This body joins a servo motor's end pieces, 85 mm apart, within a 60 mm square; lengths run from its front end, x and y from the axis. From the front it receives a steel stator pack of 54.09 mm, to sit from 29.5 to 61.5 and stay tight at 85 °C under 1.91 N m, with a 53.3 mm winding behind it, and its ends take O-ringed spigots of 55.96 mm (front) and 53.36 mm (rear), 4.5 long, M3 screws at (26.5, 16) and its quarter turns in front and at (±26.5, ±16) and (±16, 26.5) behind, and 3 mm dowels at (16, 26.5) in front and (±16, -26.5) behind. On the +y side come a sealed lead block (M2.5 screws at 72.5, x ±12), an earth screw (M3 at 79, x 7.3, its lug on a toothed washer that bites through anodising) and three phase cores at 73.9, while a straight key from behind must reach M4 heads on a 70 mm circle; 50,000 a year.

The outside can be one constant section, so I extrude it in 6063-T6, saw it to 85 mm and anodise it. The key's path then costs nothing: an R5.5 flute at each corner clears the 7 mm screw heads.

The bore has three steps. The pack falls freely through 56 mm, a 3 mm cone leads it on to its 54 mm seat, and it stops where the bore narrows to 53.4 mm, which the winding still passes. The seat is 0.09 mm tight. Heated by 160 K, it opens by 0.2 mm, so the pack drops in without force. The thinnest plain wall, between flute and front bore, is 1.5 mm.

End screws get 8.5 mm of thread. The lead block's holes are blind, with about 1 mm of metal left, so water cannot follow the screws. A 12 mm window passes the phase cores.

CAD program (OpenSCAD, mm):

```openscad
// Housing. The solid's z = 0 is its front end; STACK_Z, STACK_END, HOUSING_END, BLOCK_Z, WINDOW_Z and EARTH_Z count from the motor's mounting face, FLANGE_T ahead of it.

$fn = 96;
eps = 0.01;

FLANGE_W = 60;
FLANGE_T = 6.5;
BOLT_CIRCLE = 70;
LEAD_IN = 0.4;
HOUSING_W = FLANGE_W;
HOUSING_L = 85;
FLUTE_R = 5.5;
FLUTE_EDGE_R = 2;
CASE_FAR = 26.5;
CASE_NEAR = 16;
FRONT_BORE_D = 56;  // the stator falls free to the cone before its seat
SEAT_LEAD_L = 3;
REAR_BORE_D = 53.4;
CASE_THREAD_L = 8.5;
DOWEL_D = 3;
DOWEL_L = 8;
DOWEL_SUNK = 0.3;
DOWEL_FIT = 0.02;
BLOCK_THREAD_L = 3.7;  // blind, so that water cannot follow the screws into the bore
BLOCK_DRILL_L = 4.7;
WINDOW_D = 12;  // for the phase cores, behind the middle of the lead block
WINDOW_BACK = 1.4;
EARTH_BACK = 6.5;
EARTH_X = 7.3;
SHIELD_T = 2.5;
STATOR_D = 54;
LAMINATION_T = 0.5;
LAMINATIONS = 64;
STACK_Z = 36;
BLOCK_L = 25;
BLOCK_SCREW_Y = 12;
TAP_DRILL = [[2, 1.6], [2.5, 2.05], [3, 2.5], [4, 3.3]];
PITCH = [[2, 0.4], [2.5, 0.45], [3, 0.5], [4, 0.7]];
STACK_L = LAMINATIONS * LAMINATION_T;
STACK_END = STACK_Z + STACK_L;
HOUSING_END = FLANGE_T + HOUSING_L;
BLOCK_Z = HOUSING_END - BLOCK_L / 2;
WINDOW_Z = BLOCK_Z + WINDOW_BACK;
EARTH_Z = BLOCK_Z + EARTH_BACK;

FLANGE_SCREWS = [[CASE_FAR, CASE_NEAR], [-CASE_NEAR, CASE_FAR], [-CASE_FAR, -CASE_NEAR], [CASE_NEAR, -CASE_FAR]];
FRONT_DOWEL = [CASE_NEAR, CASE_FAR];
CASE_SCREWS = [for (s = [-1, 1], p = [[CASE_FAR, -CASE_NEAR], [CASE_FAR, CASE_NEAR], [CASE_NEAR, CASE_FAR]]) [s * p[0], p[1]]];
REAR_DOWELS = [for (s = [-1, 1]) [s * CASE_NEAR, -CASE_FAR]];

FLUTE_AT = BOLT_CIRCLE / 2 / sqrt(2) - FLUTE_R;
SEAT_START = STACK_Z - FLANGE_T;
SEAT_END = STACK_END - FLANGE_T;
HOUSING_BORE = [
    [FRONT_BORE_D / 2 + LEAD_IN, 0],
    [FRONT_BORE_D / 2, 2 * LEAD_IN],
    [FRONT_BORE_D / 2, SEAT_START - SEAT_LEAD_L],
    [STATOR_D / 2, SEAT_START],
    [STATOR_D / 2, SEAT_END],
    [REAR_BORE_D / 2, SEAT_END],
    [REAR_BORE_D / 2, HOUSING_L - 2 * LEAD_IN],
    [REAR_BORE_D / 2 + LEAD_IN, HOUSING_L]
];
DOWEL_HOLE_L = DOWEL_L - SHIELD_T + DOWEL_SUNK;

// A blind hole from z = 0 downward, with its drill point and its thread at the major diameter.
module drilled(d, depth, thread = 0, thread_depth = 0, point = 140) {
    mouth = thread > 0
        ? [[thread / 2, eps], [thread / 2, -thread_depth], [d / 2, -thread_depth]]
        : [[d / 2, eps]];
    rotate_extrude($fn = 48)
        polygon(concat([[0, eps]], mouth, [[d / 2, -depth], [0, -depth - d / 2 / tan(point / 2)]]));
}

module tapped(d, thread_depth) {
    drilled(lookup(d, TAP_DRILL), thread_depth + 3 * lookup(d, PITCH), d, thread_depth);
}

module at_height(z, points, flip = false) {
    for (p = points)
        translate([p[0], p[1], z]) rotate([flip ? 180 : 0, 0, 0]) children();
}

// Onto the flat at +y, with z pointing outward.
module on_flat(x, z) {
    translate([x, HOUSING_W / 2, z]) rotate([-90, 0, 0]) children();
}

// Four flats with a flute at each corner, which lets a key reach the mounting screws.
module housing_outline() {
    offset(r = FLUTE_EDGE_R) offset(delta = -FLUTE_EDGE_R)
        offset(r = -FLUTE_R) offset(delta = FLUTE_R)
            union() {
                square([HOUSING_W, 2 * FLUTE_AT], center = true);
                square([2 * FLUTE_AT, HOUSING_W], center = true);
            }
}

module bore() {
    rotate_extrude($fn = 192)
        polygon(concat(
            [[0, -eps], [FRONT_BORE_D / 2 + LEAD_IN, -eps]],
            HOUSING_BORE,
            [[REAR_BORE_D / 2 + LEAD_IN, HOUSING_L + eps], [0, HOUSING_L + eps]]
        ));
}

module housing() {
    difference() {
        linear_extrude(HOUSING_L) housing_outline();
        bore();

        at_height(0, FLANGE_SCREWS, flip = true) tapped(3, CASE_THREAD_L);
        at_height(HOUSING_L, CASE_SCREWS) tapped(3, CASE_THREAD_L);
        at_height(0, [FRONT_DOWEL], flip = true) drilled(DOWEL_D - DOWEL_FIT, DOWEL_HOLE_L + 1);
        at_height(HOUSING_L, REAR_DOWELS) drilled(DOWEL_D - DOWEL_FIT, DOWEL_HOLE_L + 1);

        // Lead block screws, earth screw and the window for the phase cores
        for (s = [-1, 1])
            on_flat(s * BLOCK_SCREW_Y, BLOCK_Z - FLANGE_T)
                drilled(lookup(2.5, TAP_DRILL), BLOCK_DRILL_L, 2.5, BLOCK_THREAD_L);
        on_flat(EARTH_X, EARTH_Z - FLANGE_T)
            translate([0, 0, -HOUSING_W / 4]) cylinder(h = HOUSING_W / 4 + eps, d = 3);
        on_flat(0, WINDOW_Z - FLANGE_T)
            translate([0, 0, -HOUSING_W / 4]) cylinder(h = HOUSING_W / 4 + eps, d = WINDOW_D);
    }
}

housing();
```
